On fire-fighting runs, spray must be kept off the front deck of a cart. This is the top board; it is taken off for other work, so one person must lift it easily. Quantity: one.

Positions are from the cart's centreline (x) and along the slope from the frame's front edge. Left and right are as seen from the front. The board rests on that edge and rises to the rear at 9.6°, until it meets four uprights after 764 mm. There it lies on small rests at x = −550, −270, 10 and 290. A hanging side board joins its left edge at x = −562.

A robot arm stands at the right. Its foot is a disc 190 mm across, with its middle at x = 458, 108 mm behind the frame's front. Stay at least 8 mm clear of it, yet cover the deck to x = 480 at the rear. Loads are its own weight, water and light handling.

Low weight matters more than strength, because the board lies on its front edge and four rests and is lifted off often. I cut it by laser from 3 mm rigid foam board with plastic faces, which also keeps water out of the core's broad sides. Neither core nor faces may be PVC, as they are in many such boards: under the laser it gives off hydrogen chloride, which harms lungs and machine.

It is 764 mm long, so its rear edge comes up against the uprights. The left edge is straight, at x = −562, for the side board. The right edge runs at a slant, from x = 325 at the front to 500 at the rear. That passes the arm's foot with 10 mm to spare in plan, and still covers the deck behind it. A square board would have to stop at 355 all the way back, and leave 145 mm open at the rear.

There are no holes or slots: the slope holds no water, and nothing is screwed to it. The cut edges show bare foam and will wear first.

The model, in build123d:

```python
"""Deck cover."""

from dataclasses import dataclass
from functools import cache
from math import cos, radians, sin, tan
from build123d import *

Z = Vector(0, 0, 1)


@dataclass(frozen=True)
class Profile:
    """A light slotted aluminium section and the hammer nut of its slot."""

    side: float
    slot: float
    lip: float
    web: float
    core: float
    hole: float
    screw: float
    nut_long: float
    nut_thick: float


LIGHT = Profile(side=20, slot=6.2, lip=1.3, web=1.1, core=7.2, hole=4.2, screw=4, nut_long=10, nut_thick=2.6)
STICK = LIGHT.side
WIDTH = 1120
DECK = 560
LEAN = 15
SLOPE = tan(radians(LEAN))
PANEL_T = 0.8
UPRIGHT_Y = 739  # its middle, at deck height
UPRIGHT_HALF = STICK / cos(radians(LEAN))
FOAM_T = 3
PAPER_T = 0.5
COVER_TILT = 9.6
COVER_RIGHT = (325, 500)  # the deck sheet's edge beside the arm, front and rear


def facing(at, z, x=None):
    """A place whose z points the given way."""
    return (Plane(at, z_dir=z) if x is None else Plane(at, x_dir=x, z_dir=z)).location


def upright_y(z):
    return UPRIGHT_Y + (z - DECK) * SLOPE


def drill(holes):
    """Takes the holes out of the piece that is being built."""
    cutters = []
    for h in holes:
        r, above = max(h.d, h.sink) / 2, h.d / 4
        side = [(0, -above), (r, -above)] + ([(r, 0), (h.d / 2, r - h.d / 2)] if h.sink else [])
        if h.thread and h.thread < h.depth:
            side += [(h.d / 2, h.thread), (h.core / 2, h.thread), (h.core / 2, h.depth)]
        else:
            side += [(h.d / 2, h.depth)]
        side += [(0, h.depth + 0.3 * h.core * h.blind)]
        cutters.append(facing(h.at, h.along) * Solid.revolve(Face(Wire.make_polygon([(r, 0, z) for r, z in side])), 360, Axis.Z))
    add(cutters, mode=Mode.SUBTRACT)


def chamfered(points):
    """An outline in which each point with a third number is broken by a chamfer of that size."""
    out = []
    for before, point, after in zip([points[-1], *points], points, [*points[1:], points[0]]):
        here = Vector(*point[:2])
        out += [tuple(here + (Vector(*other[:2]) - here).normalized() * point[2])[:2] for other in (before, after)] if len(point) > 2 else [point]
    return out


def outline(points, plane=Plane.XY):
    with BuildSketch() as sketch:
        with BuildLine():
            Polyline(*chamfered(points), close=True)
        make_face()
    return plane * sketch.sketch


def plate(sketch, thick, holes=()):
    """A flat piece with its holes."""
    with BuildPart() as piece:
        extrude(sketch, thick, dir=Z)
        if holes:
            drill(holes)
    return piece.part


def upright_front(z):
    return upright_y(z) - UPRIGHT_HALF


COVER_LEFT, COVER_FRONT = -WIDTH / 2 - 2, FOAM_T * sin(radians(COVER_TILT)) - PANEL_T - PAPER_T
COVER_L = (upright_front(DECK) - COVER_FRONT) / (cos(radians(COVER_TILT)) - SLOPE * sin(radians(COVER_TILT)))  # it leans on the uprights


@cache
def make_deck_cover():
    return plate(outline([(COVER_LEFT, 0), (COVER_RIGHT[0], 0), (COVER_RIGHT[1], COVER_L), (COVER_LEFT, COVER_L)]), FOAM_T)


result = make_deck_cover()
```
